Rear end of a water-cooled motor: closes the jacket, holds the bearing, carries the encoder. Joint face z = 0, rear negative; angles anticlockwise from the shaft end, top 90°; R = radius, mm.

- Housing: bore 200 H7; rubber gasket 202 to 235, 2 thick, in a recess 1.6 deep in its end, open over the water; M10, R110, 45°+90°n; dowel 5, R110, 51.5°, 10.5 proud. Water (inhibited, 3 bar) at R105–114, around 0°, 90°, 180°, 270°.
- Bearing 80 x 18, z -8 to -26; 1 kN radial, 0.4 kN rearward.
- Bearing cap 136, seat -5; M6, R61, 45°+90°n; dowel 5, R47, 90°.
- Winding: R89, ends z +12; 5 clear.
- Water fittings M36 x 1.5 x 10, R94, 195° and 345°, seat -36.
- G1/4 vent and drain plugs; M5 earth point.
- Encoder 60, seat -62; M3, R24.5, 52°+120°n; dowel 3, R24.5, 112°.
- Cover: bore 86 x 7, rim -76; M4, R37, 67°+90°n.
- Bolts pass beyond R135 at 45°+90°n.
- IP65; 2,000 a year.

The bearing, encoder and cover seats must share one axis, and water must cross the same piece. One sand casting in iron does both, and its bearing seat grows with the steel ring. It is cast hub up round a core, with 1° of draft outside and 2° inside, then turned on both sides.

The spigot is turned to 200 n6, 200.031 to 200.060 mm: in the housing's H7 bore that is 0.02 mm tight on average, 0.060 mm tight at most and 0.015 mm loose at worst. The model shows the average, as 200.02 mm in a bore of 200. The spigot is 15 mm long with an O-ring groove. A 12 mm web joins rim and hub, stiffened by four ribs 11 mm high that run out from the cap's screw bosses. For a 1 kN bearing load this is ample.

The fittings sit 15 mm inside the water's radius, so an 8 mm hole from the joint face breaks into each port's floor. Bosses on the web's inner side give the ports their depth. Holes of 4 mm lead to the vent and drain.

Open pockets round the M10 heads let the key in from behind. Two notches under the cover's rim take a screwdriver.

The model, in CadQuery:

```python
"""Rear shield. Rear shield with the encoder's hub, from its joint face."""

import math
import cadquery as cq

Z_HOUSING_FRONT = -46
HOUSING_L = 268
Z_HOUSING_REAR = Z_HOUSING_FRONT - HOUSING_L
Z_REAR_BEARING = -322  # its front face; the Z_ stations run from the motor's flange face, and the joint face is at Z_HOUSING_REAR
LEAD_IN = 1  # chamfer on seats and spigots
WIDE_SLIP = 0.08
SHIELD_OVER = 0.02  # n6 in H7: the mean grip, over a bore drawn at 200; the screws draw the shield home
SEAT_OVER = 0.016  # the middle of H7
DOWEL_PLAY = 0.2
PITCH = {2.5: 0.45, 3: 0.5, 4: 0.7, 5: 0.8, 6: 1, 10: 1.5, 16: 2}
TAP_DRILL = {2.5: 2.05, 3: 2.5, 4: 3.3, 5: 4.2, 6: 5, 10: 8.5, 16: 14}
CLEARANCE = {3: 3.4, 4: 4.5, 5: 5.5, 6: 6.6, 10: 11}
COUNTERBORE = {4: 7.5, 5: 9.5, 6: 11, 10: 17.5}
G14_D = 13.157
G14_DRILL = 11.8
FINE = 1.5  # pitch of the M36 ports
CAST_DRAFT, CORE_DRAFT = 1, 2
BORE_D = 200
TIE_R = 110
REAR_TIES = (45, 135, 225, 315)
DOWEL_D, DOWEL_L, DOWEL_OUT = 5, 20, 10.5  # it finds its hole before the spigot grips
DOWEL_TURN = 6.5  # degrees from the first screw of each shield
REAR_DOWEL = REAR_TIES[0] + DOWEL_TURN
SHIELD_D, SHIELD_HOLLOW_D, SHIELD_FILLET = 240, 186, 5
SPIGOT_L, SPIGOT_LEAD_L = 15, 1.5
SPIGOT_GROOVE_D, SPIGOT_GROOVE_W, SPIGOT_GROOVE_AT = 196.8, 2.65, 7.5  # O-ring 194 x 2
RIB_T, RIB_FILLET = 10, 3
REAR_BEARING = dict(bore=40, outside=80, width=18, ball=12.3, balls=9)  # 6208-2Z/C3
Z_REAR_SHOULDER = Z_REAR_BEARING - REAR_BEARING["width"]
REAR_L, REAR_EDGE_R, REAR_WEB_T = 36, 3, 12
REAR_HUB_D, REAR_HUB_L = 106, 76
REAR_HUB_FACE = -5  # inside, under the bearing cap
REAR_BEARING_FLOOR = Z_REAR_SHOULDER - Z_HOUSING_REAR
REAR_CAVITY_D, REAR_PASSAGE_D, REAR_PARTITION_T = 70, 40, 10
ENCODER_SEAT = -62
HOOD_SPIGOT_D, HOOD_SPIGOT_L = 86, 7
HOOD_GROOVE_D, HOOD_GROOVE_W, HOOD_GROOVE_AT = 83, 2.65, 1.5
EAR_R, REAR_TIE_SEAT = 18, -14
SCALLOP_R, SCALLOP_FLARE = 11, 30  # the open pockets round the screw heads
PAD_W, PAD_L, PAD_R, PAD_HOLE_AT, PAD_HOLE_DEPTH = 25, 24, 122, -27, 10  # outer earthing point, M5
CAP_T = 8
CAP_SCREW_R, CAP_SCREWS, CAP_SCREW_SEAT, CAP_BOSS_W, REAR_RIB_H = 61, (45, 135, 225, 315), -27, 16, 11
CAP_DOWEL_R, CAP_DOWEL_ANGLE = 47, 90
PRY_NOTCHES, PRY_W, PRY_DEPTH, PRY_TO_R = (62, 242), 8, 2, 43.5  # under the encoder cover's rim
PORT_R, PORTS = 94, (195, 345)
PORT_D, PORT_THREAD_L, PORT_DEPTH, PORT_BOSS_D, PORT_BOSS_H = 36, 11, 15, 46, 9
FEED_R, FEED_D, FEED_DEPTH = 109, 8, 22.5
VENT_AT, VENT_SEAT_R, VENT_SPOT_D, VENT_THREAD_L, VENT_DEPTH = -24, 119, 20, 9, 14
VENT_AND_DRAIN = (90, 270)
VENT_WAY_R, VENT_WAY_D = 107.5, 4
ENCODER_D = 60
ENCODER_SCREW_R, ENCODER_SCREWS = 24.5, (60, 180, 300)
ENCODER_DOWEL_D, ENCODER_DOWEL_L = 3, 8
HOOD_SCREW_R = 37
HOOD_SCREWS = (45, 135, 225, 315)
HOOD_SCREW_DEPTH = 10
SOCKET_ANGLE = 112


def tan(degrees):
    return math.tan(math.radians(degrees))


def polar(r, degrees):
    return r * math.cos(math.radians(degrees)), r * math.sin(math.radians(degrees))


def around(r, angles):
    """Points on a circle about z."""
    return [polar(r, a) for a in angles]


def turn(piece, angle):
    """A piece turned about z."""
    return piece.rotate((0, 0, 0), (0, 0, 1), angle)


def radial(r, angle, z):
    """A workplane on a round side, its normal pointing outward."""
    return cq.Workplane(cq.Plane(origin=(*polar(r, angle), z), xDir=(0, 0, 1), normal=(*polar(1, angle), 0)))


def outline(points):
    """A sketch from corners (x, y) or (x, y, corner radius)."""
    sketch = cq.Sketch().polygon([p[:2] for p in (*points, points[0])])
    for x, y, radius in (p for p in points if len(p) == 3):
        sketch = sketch.vertices(cq.selectors.NearestToPointSelector((x, y, 0))).fillet(radius).reset()
    return sketch


def turned(points):
    """A round piece from its half section (radius, z)."""
    return cq.Workplane("XZ").placeSketch(outline(points)).revolve(360, (0, 0, 0), (0, 1, 0))


def holes(points, z, d, depth):
    """Drillings from z, upward if depth is positive."""
    return cq.Workplane("XY", origin=(0, 0, z)).pushPoints(points).circle(d / 2).extrude(depth)


def drill_depth(d, depth):
    return depth + 2.5 * PITCH[d]


def joint_profile(face, way):
    """A shield's spigot, from its root to its tip; way: the direction of the housing."""
    spigot, tip = (BORE_D + SHIELD_OVER) / 2, face + way * SPIGOT_L
    return [(spigot, face), (spigot, tip - way * SPIGOT_LEAD_L), (spigot - LEAD_IN, tip)]


def web_rib(start, web, height):
    """A rib along x, from radius start into the rim, standing on a web at z = web."""
    way, crest, foot = math.copysign(1, height), RIB_T / 2 - abs(height) * tan(3 * CORE_DRAFT), RIB_T / 2 + 2 * RIB_FILLET
    half = [(foot, web - way), (foot, web), (RIB_T / 2, web, RIB_FILLET), (crest, web + height, RIB_FILLET / 2)]
    section = outline([*half, *[(-p[0], *p[1:]) for p in half[::-1]]])
    return cq.Workplane("YZ", origin=(start, 0, 0)).placeSketch(section).extrude(SHIELD_HOLLOW_D / 2 + SHIELD_FILLET - start)


def rear_parting():
    return -REAR_L + REAR_EDGE_R


def rear_ear(face):
    """An ear on the x axis, up to z = face."""
    parting = rear_parting()
    foot = EAR_R - parting * tan(CAST_DRAFT)
    ear = turned([(0, -REAR_L), (foot - REAR_EDGE_R / 2, -REAR_L), (foot, parting), (EAR_R - face * tan(CAST_DRAFT), face), (0, face)])
    inside = cq.Workplane("XY").circle(BORE_D / 2).extrude(REAR_L + 0.5, both=True)
    return ear.translate((TIE_R, 0, 0)).cut(inside)


def side_pad():
    pad = cq.Sketch().rect(10, PAD_W).vertices().fillet(2).reset()
    return cq.Workplane("XY", origin=(-PAD_R + 5, 0, rear_parting())).placeSketch(pad).extrude(PAD_L - REAR_EDGE_R, taper=CAST_DRAFT)


def cap_boss(hub_face):
    """A boss for a cap screw on the x axis, up to z = hub_face, with its rib."""
    web = -REAR_L + REAR_WEB_T
    boss = (
        cq.Workplane("XY", origin=(CAP_SCREW_R - CAP_BOSS_W / 4, 0, web))
        .slot2D(CAP_BOSS_W * 1.5, CAP_BOSS_W)
        .extrude(hub_face - web, taper=CORE_DRAFT)
    )
    return boss.union(web_rib(CAP_SCREW_R, web, REAR_RIB_H))


def rear_outer_profile(hub_end, face):
    """The cast outside, from the hub's end to the joint face."""
    parting = rear_parting()
    rim = SHIELD_D / 2 - parting * tan(CAST_DRAFT)
    hub = lambda z: REAR_HUB_D / 2 + (z + REAR_HUB_L) * tan(CAST_DRAFT)
    return [(hub(hub_end), hub_end), (hub(-REAR_L), -REAR_L, SHIELD_FILLET), (rim - REAR_EDGE_R / 2, -REAR_L), (rim, parting), (SHIELD_D / 2 - face * tan(CAST_DRAFT), face)]


def rear_hollow_profile(tip, hub_face):
    """The cast room for the winding head, from the spigot's tip to the hub's inner face."""
    web = -REAR_L + REAR_WEB_T
    return [
        (SHIELD_HOLLOW_D / 2 + (tip - web) * tan(CORE_DRAFT), tip),
        (SHIELD_HOLLOW_D / 2, web, SHIELD_FILLET),
        (REAR_HUB_D / 2 + 1, web, SHIELD_FILLET),
        (REAR_HUB_D / 2 + 1 - (hub_face - web) * tan(CORE_DRAFT), hub_face),
    ]


def rear_bearing_bore_profile():
    bore, partition = (REAR_BEARING["outside"] + SEAT_OVER) / 2, ENCODER_SEAT + REAR_PARTITION_T
    return [
        (bore + LEAD_IN, REAR_HUB_FACE),
        (bore, REAR_HUB_FACE - LEAD_IN),
        (bore, REAR_BEARING_FLOOR),
        (REAR_CAVITY_D / 2, REAR_BEARING_FLOOR),
        (REAR_CAVITY_D / 2, partition),
        (REAR_PASSAGE_D / 2, partition),
        (REAR_PASSAGE_D / 2, ENCODER_SEAT),
    ]


def encoder_seat_profile():
    end = -REAR_HUB_L - HOOD_SPIGOT_L
    return [(ENCODER_D / 2, ENCODER_SEAT), (ENCODER_D / 2, end + LEAD_IN), (ENCODER_D / 2 + LEAD_IN, end)]


def hood_spigot_profile():
    end, spigot = -REAR_HUB_L - HOOD_SPIGOT_L, (HOOD_SPIGOT_D - WIDE_SLIP) / 2
    return [(spigot - LEAD_IN / 2, end), (spigot, end + LEAD_IN), (spigot, -REAR_HUB_L)]


def scallop():
    """The pocket round a screw head on the x axis, which flares out through the rim."""
    apex, reach = TIE_R - SCALLOP_R / math.sin(math.radians(SCALLOP_FLARE)), TIE_R + 2 * EAR_R
    half = (reach - apex) * tan(SCALLOP_FLARE)
    return [(reach, half), (apex, 0, SCALLOP_R), (reach, -half)]


shield = turned([*rear_outer_profile(-REAR_HUB_L, 0), *joint_profile(0, 1), *rear_hollow_profile(SPIGOT_L, REAR_HUB_FACE), *rear_bearing_bore_profile(), *encoder_seat_profile(), *hood_spigot_profile()])

ear, boss = rear_ear(0), cap_boss(REAR_HUB_FACE)
for angle in REAR_TIES:
    shield = shield.union(turn(ear, angle))
shield = shield.union(side_pad())
for angle in CAP_SCREWS:
    shield = shield.union(turn(boss, angle))
for x, y in around(PORT_R, PORTS):
    shield = shield.union(cq.Workplane(obj=cq.Solid.makeCone(PORT_BOSS_D / 2 + 1, PORT_BOSS_D / 2, PORT_BOSS_H, cq.Vector(x, y, -REAR_L + REAR_WEB_T))))

spigot_groove = cq.Workplane("XY", origin=(0, 0, SPIGOT_GROOVE_AT)).circle(BORE_D / 2 + 1).circle(SPIGOT_GROOVE_D / 2).extrude(SPIGOT_GROOVE_W)
hood_groove = cq.Workplane("XY", origin=(0, 0, -REAR_HUB_L - HOOD_GROOVE_AT)).circle(HOOD_SPIGOT_D / 2 + 1).circle(HOOD_GROOVE_D / 2).extrude(-HOOD_GROOVE_W)
shield = shield.cut(spigot_groove).cut(hood_groove)

notch = cq.Workplane("XY", origin=(PRY_TO_R + 2 * PRY_W, 0, -REAR_HUB_L)).slot2D(4 * PRY_W, PRY_W).extrude(PRY_DEPTH)
for angle in PRY_NOTCHES:
    shield = shield.cut(turn(notch, angle))

pocket = cq.Workplane("XY", origin=(0, 0, REAR_TIE_SEAT)).placeSketch(outline(scallop())).extrude(-REAR_L)
for angle in REAR_TIES:
    shield = shield.cut(turn(pocket, angle))

cap_screws, ports = around(CAP_SCREW_R, CAP_SCREWS), around(PORT_R, PORTS)
shield = (
    shield.cut(holes(around(TIE_R, REAR_TIES), -REAR_L, CLEARANCE[10], REAR_L))
    .cut(holes(cap_screws, -REAR_HUB_L, COUNTERBORE[6], REAR_HUB_L + CAP_SCREW_SEAT))
    .cut(holes(cap_screws, -REAR_HUB_L, CLEARANCE[6], REAR_HUB_L))
    .cut(holes(around(TIE_R, [REAR_DOWEL]), 0, DOWEL_D + DOWEL_PLAY, -(DOWEL_OUT + 1)))
    .cut(holes(around(CAP_DOWEL_R, [CAP_DOWEL_ANGLE]), REAR_HUB_FACE, DOWEL_D + DOWEL_PLAY, -(DOWEL_L - CAP_T + 1)))
    .cut(holes(ports, -REAR_L, PORT_D, PORT_THREAD_L))
    .cut(holes(ports, -REAR_L, PORT_D - FINE, PORT_DEPTH))
    .cut(holes(around(FEED_R, PORTS), 0, FEED_D, -FEED_DEPTH))
)

for angle in VENT_AND_DRAIN:
    seat = radial(VENT_SEAT_R, angle, VENT_AT)
    shield = (
        shield.cut(seat.circle(VENT_SPOT_D / 2).extrude(5))
        .cut(seat.circle(G14_D / 2).extrude(-VENT_THREAD_L))
        .cut(seat.circle(G14_DRILL / 2).extrude(-VENT_DEPTH))
    )
shield = shield.cut(holes(around(VENT_WAY_R, VENT_AND_DRAIN), 0, VENT_WAY_D, VENT_AT))

pad_face = radial(PAD_R, 180, PAD_HOLE_AT)
shield = shield.cut(pad_face.circle(5 / 2).extrude(-PAD_HOLE_DEPTH)).cut(pad_face.circle(TAP_DRILL[5] / 2).extrude(-drill_depth(5, PAD_HOLE_DEPTH)))

hood_screws = around(HOOD_SCREW_R, [SOCKET_ANGLE + a for a in HOOD_SCREWS])
encoder_screws = around(ENCODER_SCREW_R, [SOCKET_ANGLE + a for a in ENCODER_SCREWS])
shield = (
    shield.cut(holes(hood_screws, -REAR_HUB_L - HOOD_SPIGOT_L, 4, HOOD_SCREW_DEPTH))
    .cut(holes(hood_screws, -REAR_HUB_L - HOOD_SPIGOT_L, TAP_DRILL[4], drill_depth(4, HOOD_SCREW_DEPTH)))
    .cut(holes(encoder_screws, ENCODER_SEAT, 3, REAR_PARTITION_T))
    .cut(holes(around(ENCODER_SCREW_R, [SOCKET_ANGLE]), ENCODER_SEAT, ENCODER_DOWEL_D + DOWEL_PLAY / 2, ENCODER_DOWEL_L / 2 + 1))
)

result = shield
```
